In a couch's forearm this case sits between the forearm's head and the reducer that twists the wrist. It holds motor, encoder and first gears. In mm, from the reducer's axis and seating face:

- Reducer: spigot Ø276 × 8, flange Ø328, sixteen M12 on Ø304 in four groups of four, 12° apart, centred on 45°. The screws run on into the forearm, which also has two Ø10 dowels at ±152, square to the motor's direction.
- Wheel on the reducer's input: Ø126, reaching 43 deep with its screw heads.
- Motor, 78 off the axis: pilot Ø52 × 5, four M5 threads on Ø62, pinion Ø36.
- Central cable tube Ø50, with a 50 × 65 × 8 seal; encoder behind it on two M4 at ±54, in line with the dowels.
- Gears run in grease, which must be changeable.
- Load: 4,000 N·m of torque, 3.1 kN·m of bending.
- Four a year; weight counts, far out on the arm.

Weight points to aluminium, and four a year to milling: a pattern and its machining fixture would cost more than the chips. The case is a 56 thick disc of Ø328, sawn from 6061 round bar and milled all over.

The chamber is 45 deep, 2 more than the wheel and its screw heads. It leaves an 11 floor, which the motor's M5 screws pass from inside. A 59 square pocket round the pinion gives their heads room. The spigot's bore is 8.5 deep, so the reducer seats on its flange and not on the spigot's end.

The rim stays solid, because torque and bending go straight through it from reducer to forearm: 4,000 / 0.152 = 26 kN at the screw circle, or 1.6 kN a screw. One dowel sits in a round hole and the other in a slot, so both fit. Two M12 ports in the rim, opposite each other, fill and drain the grease.

The model, in CadQuery:

```python
"""Medium gear case."""

import math
import cadquery as cq

PITCH = {4: 0.7, 12: 1.75}
CLEAR = {5: 5.5, 12: 13.5}
DOWEL, DOWEL_L, DOWEL_SLOT = 10, 20, 12  # ISO 2338; the second pin of a pair stands in a slot
LEAD_IN = 0.5
PLAY = 0.02
flange_r, spigot_r = 164, 138
bolt, bolt_r, bolts = 12, 152, (4, 12)
tube_r = 25
module, wheel, pinion = 1.5, 82, 22
cavity, case_h = 45, 56
ear_r = 54
offset = module * (wheel + pinion) / 2
GREASE_PLUG, GREASE_Z = 12, -27  # a filler and a drain in each gear case
SPIGOT = 8
SEAL = (7.5, 8)
motor_pilot, motor_holes = (52, 5), (62, 5)


def polar(r, a):
    return r * math.cos(math.radians(a)), r * math.sin(math.radians(a))


def circle_of(r, count, start=0.0):
    return [polar(r, start + 360 * k / count) for k in range(count)]


def grouped(r, groups, start, each, step):
    """Holes on a circle, in evenly spaced groups."""
    return [polar(r, start + 360 * g / groups + step * (k - (each - 1) / 2)) for g in range(groups) for k in range(each)]


back = -case_h


def drill(points, d, depth):
    """Holes up from the back face."""
    return cq.Workplane("XY", origin=(0, 0, back)).pushPoints(points).circle(d / 2).extrude(depth)


def seat(r, depth):
    """A bore that locates something, with its lead-in."""
    return (
        cq.Workplane("XZ")
        .polyline([(0, 0), (r + LEAD_IN, 0), (r, LEAD_IN), (r, depth), (0, depth)])
        .close()
        .revolve(360, (0, 0), (0, 1))
    )


def grease_port(m, depth):
    """A thread for a plug, and its tap drill on into the grease."""
    face = cq.Workplane("YZ", origin=(flange_r + 0.5, 0, GREASE_Z))
    thread = face.circle(m / 2).extrude(-(m + 2 * PITCH[m] + 0.5))
    return thread.union(face.circle((m - PITCH[m]) / 2).extrude(-(depth + 0.5)))


gear_room = (
    cq.Workplane("XY")
    .circle(module * (wheel / 2 + 1) + 4)
    .extrude(-cavity)
    .union(
        cq.Workplane("XY", origin=(offset, 0, -cavity))
        .rect(59, 59)
        .extrude(cavity)
        .edges("|Z")
        .fillet(11)
    )
)

case = (
    cq.Workplane("XY", origin=(0, 0, back))
    .circle(flange_r)
    .extrude(case_h)
    .cut(seat(spigot_r, SPIGOT + 0.5).mirror("XY"))
    .cut(gear_room)
)

# Pinion and tube, with the seats for the motor and the seal
case = (
    case.cut(drill([(offset, 0)], 2 * (module * (pinion / 2 + 1) + 2), case_h))
    .cut(drill([(0, 0)], 2 * (tube_r + 2), case_h))
    .cut(seat(tube_r + SEAL[0], SEAL[1]).translate((0, 0, back)))
    .cut(seat(motor_pilot[0] / 2, motor_pilot[1] + 0.5).translate((offset, 0, back)))
)

case = case.cut(drill(grouped(bolt_r, 4, 45, *bolts), CLEAR[bolt], case_h))

# For two dowels: a reamed hole, and a slot that points at it
dowels = circle_of(bolt_r, 2, 90)
case = case.cut(drill(dowels[:1], DOWEL, DOWEL_L / 2 + 0.5)).cut(
    cq.Workplane("XY", origin=(0, 0, back))
    .pushPoints(dowels[1:])
    .slot2D(DOWEL_SLOT, DOWEL + PLAY, 90)
    .extrude(DOWEL_L / 2 + 0.5)
)

# A thread at its major diameter, with the tap drill running on three pitches
encoder_ears = circle_of(ear_r, 2, 90)
case = case.cut(drill(encoder_ears, 4, 7.2)).cut(drill(encoder_ears, 4 - PITCH[4], 7.2 + 3 * PITCH[4]))

motor_bolts = [(x + offset, y) for x, y in circle_of(motor_holes[0] / 2, 4, 45)]
case = case.cut(drill(motor_bolts, CLEAR[motor_holes[1]], case_h - cavity))

port = grease_port(GREASE_PLUG, flange_r - 60)
case = case.cut(port).cut(port.rotate((0, 0, 0), (0, 0, 1), 180))

result = case
```
